Behind a fridge's condenser, one axial fan must draw air through the whole finned face. That face is 380 x 192 mm between the coil's end plates. Taking its centre as datum, the coil's mounting flanges lie 3 mm behind the fins' rear face, reach from x = ±190 to ±213, and take screws at x = ±203, y = ±50. The fan has a 144 mm bore and two M4 screws 162 mm apart along x; with its guard it weighs 0.7 kg and is 40 mm deep. A compressor stands 116 mm behind the flanges. The air is warm. 3,000 a year.

The fan's bore has less than a quarter of the fins' area, and the fins at the ends lie well over 100 mm outside it. Mounted directly on the coil, the fan would pull mainly on the fins in front of it. A box 35 mm deep gives air from the ends a way to the bore. With the fan on it, about 40 mm remain to the compressor.

The box is 0.6 mm galvanised steel, laser cut and folded. Outside it measures 382 x 192 mm, which matches the coil over its end plates. Two 22 mm brims lie on the coil's flanges and take four screws, and four folded walls stiffen the face that carries the fan.

The face has the 144 mm hole and two 4.5 mm screw holes. Along each long side a 3 mm gap to the fins stays open, and I accept that small leak.

The model, in CadQuery:

```python
"""Fan shroud. Its origin lies on the coil's flanges, 3 mm behind the centre of the fins' rear face; z points back to the compressor."""

import cadquery as cq

COVER_T = 0.6
CLEAR = 4.5
FAN_BORE = 144
FAN_HOLES = 162
COIL_L = 380
COLUMNS = 6
TUBE_PITCH = 32
END_T, END_FLANGE, SHROUD_D = 1, 23, 35
END_HOLE_X = 13
SHROUD_SCREWS = [(sx * (COIL_L / 2 + END_HOLE_X), sy * 50) for sx in (-1, 1) for sy in (-1, 1)]
FAN_NUTS = [(-FAN_HOLES / 2, 0), (FAN_HOLES / 2, 0)]

t, x, y = COVER_T, COIL_L / 2 + END_T, COLUMNS * TUBE_PITCH / 2
brim = END_FLANGE - END_T

# top-hat section whose brims lie on the coil's end plates
hat = (
    cq.Workplane("XZ")
    .moveTo(0, SHROUD_D)
    .lineTo(x - 2 * t, SHROUD_D)
    .tangentArcPoint((2 * t, -2 * t))
    .lineTo(x, 2 * t)
    .tangentArcPoint((t, -t))
    .lineTo(x + brim, t)
    .lineTo(x + brim, 0)
    .lineTo(x + t, 0)
    .tangentArcPoint((-2 * t, 2 * t))
    .lineTo(x - t, SHROUD_D - 2 * t)
    .tangentArcPoint((-t, t))
    .lineTo(0, SHROUD_D - t)
    .close()
    .extrude(y - 2 * t, both=True)
    .mirror("YZ", union=True)
)

# long side walls, bent down from the same top
sides = (
    cq.Workplane("YZ")
    .moveTo(0, SHROUD_D)
    .lineTo(y - 2 * t, SHROUD_D)
    .tangentArcPoint((2 * t, -2 * t))
    .lineTo(y, 0)
    .lineTo(y - t, 0)
    .lineTo(y - t, SHROUD_D - 2 * t)
    .tangentArcPoint((-t, t))
    .lineTo(0, SHROUD_D - t)
    .close()
    .extrude(x - 2 * t, both=True)
    .mirror("XZ", union=True)
)

holes = (
    cq.Workplane("XY")
    .circle(FAN_BORE / 2)
    .pushPoints(SHROUD_SCREWS + FAN_NUTS)
    .circle(CLEAR / 2)
    .extrude(2 * SHROUD_D, both=True)
)

result = hat.union(sides).cut(holes)
```
